On a welding robot, cables and a conduit are held between pairs of plastic jaws. Two long M6 screws go down through each pair, and their heads must not sink into the plastic over years of shaking. Design what goes under the heads. There are two pairs on each robot, so 800 a year.

Sizes are from the midpoint between the screws, which lie at y ±8 on x 0. The upper jaw's back is flat, 85 × 30 mm with 3 mm corners, and reaches from x −49 to 36. It is glass-filled nylon and hollow from behind: apart from 2.5 mm walls round the edge and along y 0, the only support is a rib from x −6 to 6, with a 9 × 5 mm pocket between the screws. Each screw is tightened to about 3 kN, and its head is 10 mm across. The jaws stand outdoors of all covers, in spatter and dust.

A bare head would press 3,000 N on some 38 mm² of nylon, or 79 MPa, and the plastic would creep until the screw was loose. A steel plate over the whole rib gives the two screws about 237 mm² to share, which brings it down to 6,000 / 237 = 25 MPa.

I make it 3 mm thick, so that it carries the force from the heads across the rib without bowing between them.

The plate has the jaw's full outline, 85 × 30 mm with 3 mm corners. It so rests on the outer wall too, and closes the hollow back, where spatter and dust would collect. The two 6.6 mm holes lie off the plate's middle, 49 mm from one end and 36 from the other, so it fits the jaw's outline only the right way round.

It is laser cut from S235, tumbled for the hands that fit it, and zinc plated.

The model, in FreeCAD:

```python
"""Clamp plate."""

import FreeCAD as App
import Part
from FreeCAD import Vector

JAW_X = (-49, 36)
JAW_W = 30
JAW_PLATE = 3

thickness = JAW_PLATE
holes = [(0, -8, 6.6), (0, 8, 6.6)]  # x, y, diameter: clearance for M6

piece = Part.makeBox(JAW_X[1] - JAW_X[0], JAW_W, thickness, Vector(JAW_X[0], -JAW_W / 2, 0))
corners = [e for e in piece.Edges if e.BoundBox.ZLength > thickness / 2]
piece = piece.makeFillet(3, corners)

for x, y, d in holes:
    piece = piece.cut(Part.makeCylinder(d / 2, thickness + 2, Vector(x, y, -1)))

result = piece
Part.show(result)
```
